- Axle for one small guide roller that a sliding rod runs against.
- Roller: a ball bearing, 3 mm bore, 7 mm outside, 3 mm wide, dropped into a 3.3 mm gap in a printed nylon block before the axle goes in from one side.
- The block has 7.35 mm of nylon on each side of the gap. Its holes will be reamed in line to suit the axle, and nothing may stand out of the block.
- The nylon's scatter moves the roller, so it must be adjustable by 0.2 mm toward or away from the rod. It must then stay put, and be adjustable again after wear.
- Load: 130 N across the axle at the roller.
- Forty a year.

An eccentric gives the adjustment without another piece: head and tip share one axis, and the roller's seat between them lies 0.2 mm off it. Turning the pin moves the roller.

It must still go in from one side, which fixes the steps. The seat is 2.99 mm across, so its far edge is 1.695 mm from the main axis and passes a 3.5 mm hole. Its near edge is at 1.295 mm, so the 2.53 mm tip stays within the seat's outline and passes the bearing's bore. A larger throw would soon break one of these.

The head is 3.56 mm across in its 3.5 mm hole and the tip 2.53 mm in 2.5 mm. That press fit holds the setting. A 1 mm slot in the head takes a screwdriver. The head is 7 mm long, so it ends 0.35 mm inside the block.

At 130 N the seat bends to about 40 MPa, so 7075 is ample. The seat is turned in an eccentric collet and the slot milled last.

The part in build123d (millimetres):

```python
"""Roller pin. Head and tip lie on the z axis; the roller's seat between them is off it."""

from build123d import *

UP = (Align.CENTER, Align.CENTER, Align.MIN)
DOWN = (Align.CENTER, Align.CENTER, Align.MAX)
CUT = Mode.SUBTRACT
LEAD_IN = 0.3
PRINT_PLAY = 0.3  # printed part that slides on its mate
ROLLER_BORE = 3
ROLLER_W = 3
PIN_THROW, PIN_HEAD_HOLE, PIN_TIP_HOLE, PIN_GRIP, PIN_SEAT_D = 0.2, 3.5, 2.5, 0.06, ROLLER_BORE - 0.01
PIN_SEAT_L, PIN_HEAD_L, PIN_TIP_L, PIN_SLOT = ROLLER_W + PRINT_PLAY, 7, 4, 1

with BuildPart() as pin:
    with Locations((0, 0, PIN_SEAT_L / 2)):
        Cylinder((PIN_HEAD_HOLE + PIN_GRIP) / 2, PIN_HEAD_L, align=UP)
    chamfer(pin.edges().filter_by(GeomType.CIRCLE), LEAD_IN / 2)
    with Locations((0, -PIN_THROW)):
        Cylinder(PIN_SEAT_D / 2, PIN_SEAT_L)
    with Locations((0, 0, -PIN_SEAT_L / 2)):
        Cylinder((PIN_TIP_HOLE + PIN_GRIP / 2) / 2, PIN_TIP_L, align=DOWN)
    chamfer(pin.edges().group_by(Axis.Z)[0], LEAD_IN)
    with Locations((0, 0, PIN_SEAT_L / 2 + PIN_HEAD_L)):
        Box(2 * PIN_HEAD_HOLE, PIN_SLOT, PIN_SLOT, align=DOWN, mode=CUT)

result = pin.part
```
